- Sloping front panel of a machine's sheet-metal hood; it sheds rain and covers the drive electronics.
- Behind: the hood's level top, 2 mm sheet. Its flat is 474 mm wide, with a 45 degree bevel down each side, 60 mm across and 60 mm down. The flat ends 0.8 mm behind the crest, and the bevels' ends slant back to 16 mm behind it at their lower edges.
- Ahead: an upright front sheet, 440 mm forward of the crest. Its top edge is 244 mm below the crest and 474 mm wide, with a bevel down each side, 60 mm across and 69 mm down.
- Beside: upright side sheets with outer faces 594 mm apart. Their upper edges fall parallel to the slope.
- All joints are visible and painted.
- Load: its own weight and a leaning hand. Fitters lift the hood off whole.
- 40 a year.

The outline follows from the sheets around it. What is left to settle is how to make the bevels and where the welds go. I fold the panel from one 2 mm DC01 sheet, with two 45 degree bends, so the long edges need no weld and stiffen the slope. Matching the neighbours' thickness makes the thin welds easier. The panel weighs about 5 kg.

It falls 244 mm in 440, which is 29 degrees. At the crest its flat edge butts on the hood's top, which locates it. The bends and bevels there stand back by a gap of at least 0.5 mm for the weld, so that they can't touch first and hold the panel off. For that the bends start 1.3 mm down the slope from the crest, and the bevels 2.3 mm down beside them. At 1.0 and 1.5 mm the bends would clear by only 0.3 mm, and just below them the bevels' inner faces would run 0.3 mm into the hood's bevels. Toward the outer edges the gap widens to about 1.5 mm.

At the lower end the bevels run 32 mm further than the flat, because a tilted bevel meets an upright sheet later at its lower edge. The outer edges stop 0.2 mm inside the side sheets' faces.

CAD program (build123d, mm):

```python
"""Hood nose."""

from functools import cache
from math import cos, radians, sin, tan
from build123d import *

WELD_GAP = 0.5
SIDES = (-1, 1)
HOOD_X = 297
HOOD_T = 2
HOOD_R = 3
HOOD_BEVEL = 60
HOOD_CREST = 1600
HOOD_END = 2040
HOOD_SLOPE = 29


def point(axis, level, a, b):
    return {"x": (level, a, b), "y": (a, level, b), "z": (a, b, level)}[axis]


CUT = Mode.SUBTRACT
SKETCH_PLANE = {"x": Plane.YZ, "y": Plane.XZ, "z": Plane.XY}


def rect(a0, a1, b0, b1, r=0):
    return [(a0, b0, r), (a1, b0, r), (a1, b1, r), (a0, b1, r)]


def mirrored(half):
    return [*half, *[(-c[0], *c[1:]) for c in reversed(half)]]


def edges_of(corners):
    """Lines and arcs through corners (a, b) or (a, b, radius)."""
    marks = []
    for before, here, after in zip(corners[-1:] + corners, corners, corners[1:] + corners[:1]):
        at = Vector(here[:2])
        u, v = ((Vector(c[:2]) - at).normalized() for c in (before, after))
        r, half = here[2] if len(here) > 2 else 0, radians(u.get_angle(v)) / 2
        marks.append((at + u * r / tan(half), at + (u + v).normalized() * (r / sin(half) - r), at + v * r / tan(half)))
    arcs = [Edge.make_three_point_arc(*m) for m in marks if (m[0] - m[2]).length > 1e-6]
    return arcs + [Edge.make_line(a[2], b[0]) for a, b in zip(marks, marks[1:] + marks[:1]) if (a[2] - b[0]).length > 1e-6]


def outline(corners, plane=Plane.XY):
    with BuildSketch(plane) as sketch:
        make_face(edges_of(list(corners)))
    return sketch.sketch


def plate(axis, start, end, corners, mode=Mode.ADD):
    """An outline extruded along an axis."""
    plane = SKETCH_PLANE[axis].shift_origin((0, 0, 0))
    sketch = outline(corners, Plane(point(axis, min(start, end), 0, 0), plane.x_dir, plane.z_dir))
    extrude(sketch, abs(end - start), dir=point(axis, 1, 0, 0), mode=mode)


def folded(axis, start, end, line, t, r):
    """Sheet of thickness t that lies to the left of line, bent at its corners to the inside radius r."""
    runs = [(Vector(b) - Vector(a)).normalized() for a, b in zip(line, line[1:])]
    near, far = [], []
    for at, u, v in zip(line, runs[:1] + runs, runs + runs[-1:]):
        turn, mid = u.cross(v).Z, (u + v).normalized()
        inner = Vector(at) + Vector(-mid.Y, mid.X) * t / mid.dot(u)
        radii = (0, 0) if abs(turn) < 1e-9 else (r + t, r) if turn > 0 else (r, r + t)
        near.append((*at, radii[0]))
        far.append((inner.X, inner.Y, radii[1]))
    plate(axis, start, end, near + far[::-1])


HOOD_MITRE = tan(radians(HOOD_SLOPE / 2))


def bevel_cuts(top, high, low, beyond):
    """Cuts both bevels of the hood square to the sheet, from y = high at their upper edge to y = low at their lower edge."""
    run = HOOD_BEVEL * 2 ** 0.5
    for s in SIDES:
        plane = Plane((s * (HOOD_X - HOOD_BEVEL), 0, top), (s, 0, -1), (1, 0, s))
        extrude(outline([(2.1, high), (5, high), (run - 2.1, low), (run + 3, low), (run + 3, beyond), (2.1, beyond)], plane), HOOD_T + 2, both=True, mode=CUT)


@cache
def make_hood_nose():
    """Drawn with its flat level: y runs down the slope from the crest, and z stands square to it. The flat's upper edge butts on the hood's top."""
    butt = (HOOD_T * sin(radians(HOOD_SLOPE)) - (HOOD_T + 1) * HOOD_MITRE) / cos(radians(HOOD_SLOPE))
    start, end = (HOOD_T + 1) * HOOD_MITRE + WELD_GAP, (HOOD_END - HOOD_CREST) / cos(radians(HOOD_SLOPE))
    low_end = end + (HOOD_BEVEL - 2) * tan(radians(HOOD_SLOPE))
    with BuildPart() as part:
        folded("y", start, low_end, mirrored([(HOOD_X - 0.2, 0.2 - HOOD_BEVEL), (HOOD_X - HOOD_BEVEL, 0)]), HOOD_T, HOOD_R)
        plate("z", -HOOD_T, 0, rect(HOOD_BEVEL - HOOD_X + 5, HOOD_X - HOOD_BEVEL - 5, butt, start))
        bevel_cuts(0, start + 1, (HOOD_BEVEL + HOOD_T) * HOOD_MITRE + WELD_GAP, -10)  # keeps the bevels' inner faces off the hood's
        bevel_cuts(0, end, low_end, low_end + 10)
        plate("z", -6, 0, rect(HOOD_BEVEL - HOOD_X - 2, HOOD_X - HOOD_BEVEL + 2, end, low_end + 10), CUT)
    return part.part


result = make_hood_nose()
```
